This arm carries a mower's left front wheel and swings from 6° down to 13° up. In mm, x runs outward from the mower's centre line, y backward and z upward from the wheel axis.

It turns on a 6 mm pin along y at x = 20, z = 4, in two flanged bushes of 8 mm outside diameter, between cheeks 32 apart. It grips a 14 mm shaft from x = 78 to 116, with a cap from below on four M4 screws at x = 87 and 107, y = ±12.5. A spring cup with a 4.8 mm peg, 5 long, rests 3 below (102, 4.3, 21.3), its axis leaning 16° forward and 4° inward. A boot 30 wide, its opening's corners rounded to 2.6, closes round the arm from z = −5 to 15 near x = 74. A 10 × 3 magnet faces backward at x = 47.5, z = 2.

A 9.5 mm plug passes up near x = 33. The wheel pushes up with 365 N, anywhere from x = 153 to 189; a rubber stop bears on top between x = 20 and 50 at the upper end of the swing, and on the heel, inward of x = 12, at the lower end. Outdoors; 30,000 a year.

The many seats at odd angles suit a die casting, in A380, with the pivot, peg, magnet and thread holes drilled afterwards.

The arm is a channel open downward, 30 mm wide and 20 high like the boot's opening. Its sides are about 4.6 mm thick and its roof 3.5. The motor's cable lies inside, and its plug leaves through a slot 19 × 11 mm in the roof. That slot is the weak section, with a modulus of about 640 mm³. With the load at x = 189 the moment there is about 365 N × 143 mm = 52 N·m, so the stress is about 82 MPa, against a yield near 160.

The shaft lies in a groove open from below, so the cap can press it home. Bosses round the four screws give the threads depth. A post with a sloping top carries the spring cup square to the spring, with a 5 mm hole, 6 deep, for its peg. Thin dip paint protects the casting, and the groove allows for it.

The boot closes round a collar from x = 69 to 78.5. Elsewhere the arm's top edges are bevelled by about 5 × 6 mm, and the boot's nearly square corners would stand about 3 mm clear of them, which would let grass in. The collar fills the bevels and has the opening's 2.6 mm corners at its top. It stands up to 0.4 mm proud of the opening's size, so that the rubber stretches over it.

The part in build123d (millimetres):

```python
"""Left arm."""

import math
from functools import cache
from build123d import *

ADD, CUT, KEEP = Mode.ADD, Mode.SUBTRACT, Mode.INTERSECT
SIDES = (1, -1)
WHEEL_R = 88
ARM_HALF, ARM_TOP, ARM_FOOT = 15, 15, -5
PIVOT_X = 20
PIVOT_Z = 4
ARM_MAGNET_AT, ARM_MAGNET = (47.5, 2), (10, 3)  # x, z in the arm's rear side
CLAMP_X, CLAMP_LENGTH = 97, 38  # middle of the front clamp
CLAMP_SCREWS = [(10, 12.5), (10, -12.5)]
FRONT_LEAD_X = 33
LEAD_SLOT = 11
TOWER = Plane((CLAMP_X, -7.5, 155)).rotated((20, 0, 0))  # the mower's tower over the spring, tilted by 20°; its z counts from the ground, WHEEL_R below the wheel axis
SPRING_TOP, SPRING_FOOT = (0, 0, 21), (5, -4.5, -47)  # the spring's ends, along the tower's tilted axes; the foot swings in as the wheel rises
STUB_D = 14


def tan(angle):
    return math.tan(math.radians(angle))


def oblong(x0, x1, y0, y1, r=0):
    return [(x0, y0, r), (x1, y0, r), (x1, y1, r), (x0, y1, r)]


def centred(at, width, height, r=0):
    return oblong(at[0] - width / 2, at[0] + width / 2, at[1] - height / 2, at[1] + height / 2, r)


def outline(points, grow=0.0, z=0.0):
    """A sketch through corners (x, y, radius), set outward by grow."""
    p = [Vector(q[0], q[1], z) for q in points]
    sense = math.copysign(1, sum(a.X * b.Y - b.X * a.Y for a, b in zip(p, p[1:] + p[:1])))
    corners = []
    for k, q in enumerate(points):
        a, b = (p[k] - p[k - 1]).normalized(), (p[(k + 1) % len(p)] - p[k]).normalized()
        turn = math.atan2(a.cross(b).Z, a.dot(b))
        at = p[k] + Vector(a.Y + b.Y, -a.X - b.X) * (sense * grow / (1 + a.dot(b)))
        if len(q) < 3 or not q[2]:
            corners.append([at])
            continue
        r = max(q[2] + grow * math.copysign(1, turn * sense), 0.3)
        reach = r * math.tan(abs(turn) / 2)
        corners.append([at - a * reach, at + (b - a).normalized() * (r / math.cos(turn / 2) - r), at + b * reach])
    edges = []
    for c, d in zip(corners, corners[1:] + corners[:1]):
        edges += [Edge.make_three_point_arc(*c)] if len(c) == 3 else []
        edges.append(Edge.make_line(c[-1], d[0]))
    return Face(Wire(edges))


def pad(points, z0, z1, draft=0.0, mode=ADD, grow=0.0, on=Plane.XY):
    """An outline at z0, carried to z1; it narrows on the way by its draft."""
    start = on * outline(points, grow, z0)
    if not draft:
        return extrude(start, abs(z1 - z0), dir=on.z_dir * math.copysign(1, z1 - z0), mode=mode)
    return loft([start, on * outline(points, grow - abs(z1 - z0) * tan(draft), z1)], ruled=True, mode=mode)


def posts(places, d, z0, z1, draft=0.0, mode=ADD, on=Plane.XY):
    """Round bosses or holes of diameter d at z0, carried to z1."""
    h, end, way = abs(z1 - z0), d / 2 - abs(z1 - z0) * tan(draft), on.z_dir * math.copysign(1, z1 - z0)
    planes = [Plane(on.from_local_coords((x, y, z0)), x_dir=on.x_dir, z_dir=way) for x, y in places]
    solids = [Solid.make_cone(d / 2, end, h, p) if draft else Solid.make_cylinder(d / 2, h, p) for p in planes]
    return add(solids, mode=mode)


def turned(points, mode=ADD, on=Plane.XY):
    """A section of (radius, z, corner radius), revolved about z."""
    return revolve(Plane(on.origin, x_dir=on.x_dir, z_dir=-on.y_dir) * outline(points), Axis(on.origin, on.z_dir), mode=mode)


def beyond(*planes):
    """The room in front of all these planes."""
    room = Solid.make_box(1400, 1400, 700, Plane((-700, -500, -200)))
    for plane in planes:
        room = room.split(plane, Keep.TOP)
    return room


def clamp_screws(middle):
    return [(middle + s * x, y) for x, y in CLAMP_SCREWS for s in SIDES]


def channel(x0, x1):
    """An axle's outer section, in the piece that is being built."""
    pad([(-ARM_HALF, ARM_FOOT), (ARM_HALF, ARM_FOOT), (ARM_HALF - 0.4, 9, 2), (9.5, ARM_TOP, 2), (-9.5, ARM_TOP, 2), (0.4 - ARM_HALF, 9, 2)], x0, x1, on=Plane.YZ)


CLAMP_BOSS_Z = 9


def shaft_groove(middle):
    reach, r = CLAMP_LENGTH / 2 + 4, STUB_D / 2 + 0.03  # leaves room for the paint
    with BuildPart() as groove:
        pad([(-r - 0.3, ARM_FOOT), (r + 0.3, ARM_FOOT), (r, 0), (r, r, r - 0.01), (-r, r, r - 0.01), (-r, 0)], middle - reach, middle + reach, on=Plane.YZ)
    return groove.part


def shaft_clamp(middle):
    """The seat of a motor's stub shaft, in the piece that is being built."""
    half = CLAMP_LENGTH / 2
    inner, outer = (middle + math.copysign(1, middle) * reach for reach in (1 - half, half + 1))
    for s in SIDES:
        pad([(s * 16, 0.5), (s * 16, 16), (s * 3.5, 16)], inner, outer, mode=CUT, on=Plane.YZ)
    pad(oblong(middle - half, middle + half, -17.5, 17.5, 2), ARM_FOOT, 0, 2)
    posts(clamp_screws(middle), 9.4, 0, CLAMP_BOSS_Z, 3)
    posts(clamp_screws(middle), 3, ARM_FOOT, CLAMP_BOSS_Z, 1, CUT)
    add(shaft_groove(middle), mode=CUT)


def spring_plane(side=1):
    """On the spring's axis at its lower seat, facing up to the tower."""
    foot, top = (Vector(side * p.X, p.Y, p.Z) for p in map(TOWER.from_local_coords, (SPRING_FOOT, SPRING_TOP)))
    return Plane(foot, x_dir=Vector(0, 1, 0).cross(top - foot), z_dir=top - foot)


PEG_DEPTH = 6
BOOT_SEAT = (69, 78.5)  # x of the collar that the boot closes round


def arm_spring_plane():
    seat = spring_plane()
    return Plane(seat.origin - Vector(0, 0, WHEEL_R), x_dir=seat.x_dir, z_dir=seat.z_dir).offset(-3)


@cache
def arm_casting():
    end, seat = CLAMP_X + CLAMP_LENGTH / 2, arm_spring_plane()
    post_at = (seat.origin.X, seat.origin.Y + 0.8)
    with BuildPart() as post:
        posts([post_at], 12, ARM_FOOT, 26, 1.5)
        add(beyond(seat), mode=CUT)
    with BuildPart() as collar:  # fills the channel's bevels, and stands a little proud to stretch the boot
        pad([(-ARM_HALF - 0.4, ARM_FOOT), (ARM_HALF + 0.4, ARM_FOOT), (ARM_HALF, ARM_TOP + 0.2, 2.6), (-ARM_HALF, ARM_TOP + 0.2, 2.6)], *BOOT_SEAT, on=Plane.YZ)
        pad(oblong(*BOOT_SEAT, -20, 20), ARM_FOOT, 20, 1.5, KEEP)
    with BuildPart() as arm:
        channel(2.5, end)
        pad(oblong(2.5, end, -20, 20), ARM_FOOT, 20, 1.5, KEEP)
        add(collar.part)
        shaft_clamp(CLAMP_X)
        add(post.part)
        add(shaft_groove(CLAMP_X), mode=CUT)
        posts([post_at], 3.4, 21, 13, 2, CUT)
        pad(oblong(7, CLAMP_X - CLAMP_LENGTH / 2 - 1, -10.4, 10.4, 2), ARM_FOOT, ARM_TOP - 3.5, 3, CUT)
        pad(centred((ARM_MAGNET_AT[0], 9.8), 12, 4.4, 1.5), ARM_FOOT, ARM_TOP - 3.5, -2)  # behind the magnet
        pad(oblong(FRONT_LEAD_X - 6, FRONT_LEAD_X + 13, -LEAD_SLOT / 2, LEAD_SLOT / 2, 4), ARM_TOP - 4, ARM_TOP, 3, CUT)
    return arm.part


ARM_MAGNET_SEAT = Plane((ARM_MAGNET_AT[0], ARM_HALF - 0.2, ARM_MAGNET_AT[1]), z_dir=(0, 1, 0))
ARM_MAGNET_HOLE = ARM_MAGNET[0] + 0.1


@cache
def make_left_arm():
    r, depth = ARM_MAGNET_HOLE / 2, ARM_MAGNET[1]
    with BuildPart() as arm:
        add(arm_casting())
        posts([(PIVOT_X, PIVOT_Z)], 8, -20, 20, mode=CUT, on=Plane.XZ)
        posts(clamp_screws(CLAMP_X), 4, ARM_FOOT, 20, mode=CUT)
        turned([(0, 1), (2.5, 1), (2.5, -PEG_DEPTH), (0, -PEG_DEPTH - 2.5 * tan(31))], CUT, arm_spring_plane())
        turned([(0, 1), (r, 1), (r, -depth), (0, -depth - r * tan(31))], CUT, ARM_MAGNET_SEAT)
    return arm.part


result = make_left_arm()
```
